A robot arm's joint has a motor wrapped round its cables. This part joins the motor's magnets to the reducer's input. Distances count from its reducer end.

- Reducer input: hollow stub, 22 mm outside and 15 inside, 8 mm long, entering this end. The input also carries the rotor's front bearing.
- Magnet ring: 41 mm outside, bore 33, glued on from 4.5 to 20.5, inside a stator bore of 42.
- Ball bearing 20 × 32 × 7: from 24.5 to 31.5.
- Brake disc: bore 20.05 with two flats 18.55 apart, from 34 to 36. It must slide freely.
- Code wheel: bore 20.05, glued on from 47 to 49, where the part ends.
- A slowly turning cable tube, up to 13.6 mm in diameter, passes through the middle.
- Torque: 0.82 N m from the motor, 1.3 N m from the brake; 3,000 rpm.
- 120 a year.

At 3,000 rpm the magnets have only 0.5 mm of air to the stator, so running true matters more than strength. Bearing journal, magnet seat and bore are turned in one chucking. The socket must run as true, since the front bearing sits on the reducer's input. It opens at the other end, so it is bored in a second chucking, with the journal held in soft jaws that are bored in place, to within 0.02 mm of run-out. C45 turns well and takes a firm press fit.

The reducer's stub is pressed into a socket of 21.97 mm, 8.5 mm deep. With 0.03 mm of interference the pressure is about 55 MPa, and the joint holds some 40 N m, far above the brake's 1.3. A 36 mm collar backs the socket, and its rear face stops the magnets at 4.5 mm.

Behind the magnets a 22 mm shoulder stops the bearing on its 20.01 mm journal. Two milled flats, 18.5 mm apart, start at 32.5 mm, behind the bearing, and run out at the end, so that the brake disc slides on from there. The 15 mm bore clears the cable tube by 0.7 mm all round.

CAD program (FreeCAD, mm):

```python
"""Large rotor shaft. It lies along z, with its reducer end at z = -28.5; distances from that end run toward -z, and the part ends at z = -77.5."""

import FreeCAD as App
import Part
from FreeCAD import Vector

PRESS = 0.02  # the reducer's stub is over its socket by this and SEAT together
SEAT = 0.01  # a journal is this much over its bearing
RUN = 0.05  # the magnets' seat is this much under their bore, for the glue
LARGE = dict(flange=(20, 28), stub=22, rotor=33, stack=(34, 48), wall=(53, 61), bearing=(20, 32, 7), shaft=15)
BRAKE_LONG = 14
POST = (6, 20, 4.5)
FLAT = 0.75


def half_section(*steps):
    """The half section of a round piece, through (diameter, z) or (diameter, z, chamfer)."""
    spots = [Vector(s[0] / 2, 0, s[1]) for s in steps]
    points = []
    for k, (step, spot) in enumerate(zip(steps, spots)):
        if len(step) > 2:
            for i in (k - 1, k + 1):
                way = spots[i % len(spots)] - spot
                way.normalize()
                points.append(spot + way * step[2])
        else:
            points.append(spot)
    return Part.Face(Part.makePolygon(points + points[:1]))


def board_z(j):
    """The driver board's front face."""
    return -(j["wall"][1] + BRAKE_LONG + POST[0])


def make_rotor_shaft(j):
    front, journal, seat = -j["flange"][1] - 0.5, j["bearing"][0], j["rotor"] - RUN
    shoulder, end, socket = journal + 2, board_z(j) + 3.5, j["stub"] - PRESS - SEAT
    rim, stack, wall = j["rotor"] + 3, j["stack"], j["wall"]
    profile = half_section(
        (socket, front, 0.3), (rim, front, 0.3), (rim, 1 - stack[0]),
        (seat, 1 - stack[0]), (seat, -stack[1] - 2, 0.2),
        (shoulder, -stack[1] - 2), (shoulder, -wall[0]),
        (journal + SEAT, -wall[0]), (journal + SEAT, end, 0.3),
        (j["shaft"], end), (j["shaft"], front - 8.5), (socket, front - 8.5))
    shaft = profile.revolve(Vector(0, 0, 0), Vector(0, 0, 1), 360)
    for way in (1, -1):  # flats for the brake disc
        x = way * (journal / 2 - FLAT + 2)
        flat = Part.makeBox(4, journal, -end, Vector(x - 2, -journal / 2, -wall[1] + end))
        shaft = shaft.cut(flat)
    return shaft


result = make_rotor_shaft(LARGE)
Part.show(result)
```
